- A gantry's end housing is squared to the beam by set screws. This part holds the one that pushes on the beam's front face.
- Screw: M6, square to the beam's face, 25 mm from the housing's side wall. Its thread should sit about 10 mm in front of the beam.
- Fixing: two M6 bolts through the side wall, 54 mm in front of the beam's face, 13 mm above and below the screw's height. Only their heads can be reached once the housing is closed.
- Load: 300 N on the screw, if the drive is run while the beam's bolts are slack.
- The same part must serve the left and the right housing.
- 80 a year, in metal dust.

The screw and its fixing lie on two faces at right angles, so a folded L in 3.04 mm steel joins them. It is 48 mm high, with legs of 35 and 52 mm.

The screw stands 23.4 mm from the middle of the bolted leg, so 300 N gives about 7,030 N mm there. The weakest line runs through the two fixing holes, where 30.6 mm of width is left. Its section modulus is 47 mm³ and the stress 149 MPa, below the steel's 235.

All three threads are self-clinching nuts in 8.7 mm holes. They cannot turn, so the bolts are driven from outside the closed housing with one spanner. The holes are symmetrical about the screw's height, so the bracket turned over fits the other end and no left-hand version is needed.

The part in build123d (millimetres):

```python
"""Trim bracket."""

from build123d import *

GA11 = 3.04
PLATE = 4.76
CLINCH_HOLE = {4: 5.4, 6: 8.7}  # for self-clinching nuts, where sheet holds too little thread
SPAN = 736  # from the middle to a housing's inner face
OUTER = 856
INSIDE = (SPAN + GA11, OUTER - PLATE)
TRIM_BOLTS, TRIM_Z, TRIM_GAP, TRIM_H = [(-54, 336), (-54, 362)], 349, 12, 48
TRIM_X = (764, 812)


def outline(points, radius=0):
    """A polygon with rounded corners; a third number in a point is that corner's own radius."""
    area = sum(a[0] * b[1] - a[1] * b[0] for a, b in zip(points, points[1:] + points[:1]))
    with BuildSketch() as shape:
        Polygon(*[p[:2] for p in (points if area > 0 else points[::-1])], align=None)
        for p in points:
            if r := p[2] if len(p) > 2 else radius:
                fillet(shape.vertices().sort_by_distance((*p[:2], 0))[0], r)
    return shape.sketch


def bent(points, t):
    """Section of sheet of thickness t, left of a line through the points; bends have an inside radius of t."""
    pts = [Vector(p) for p in points]
    ways = [(b - a).normalized() for a, b in zip(pts, pts[1:])]
    near, far = [], []
    for p, a, b in zip(pts, ways[:1] + ways, ways + ways[-1:]):
        turn = a.cross(b).Z
        q = p + Vector(-a.Y - b.Y, a.X + b.X) * (t / (1 + a.dot(b)))
        inner, outer = (t, 2 * t) if abs(turn) > 0.01 else (0, 0)
        near.append((p.X, p.Y, outer if turn > 0 else inner))
        far.append((q.X, q.Y, inner if turn > 0 else outer))
    return outline(near + far[::-1])


def spot(x, y, z, up):
    """A place whose z axis points along up."""
    return Plane((x, y, z), z_dir=up).location


with BuildPart() as bracket:
    section = bent([(TRIM_X[0] - INSIDE[0] + 10, -TRIM_GAP), (0, -TRIM_GAP), (0, TRIM_BOLTS[0][0] - 10)], GA11)
    extrude(section, amount=TRIM_H / 2, both=True)
    with Locations(*[spot(0, y, z - TRIM_Z, (1, 0, 0)) for y, z in TRIM_BOLTS], spot(TRIM_X[0] - INSIDE[0], 0, 0, (0, 1, 0))):
        Hole(CLINCH_HOLE[6] / 2)

result = bracket.part
```
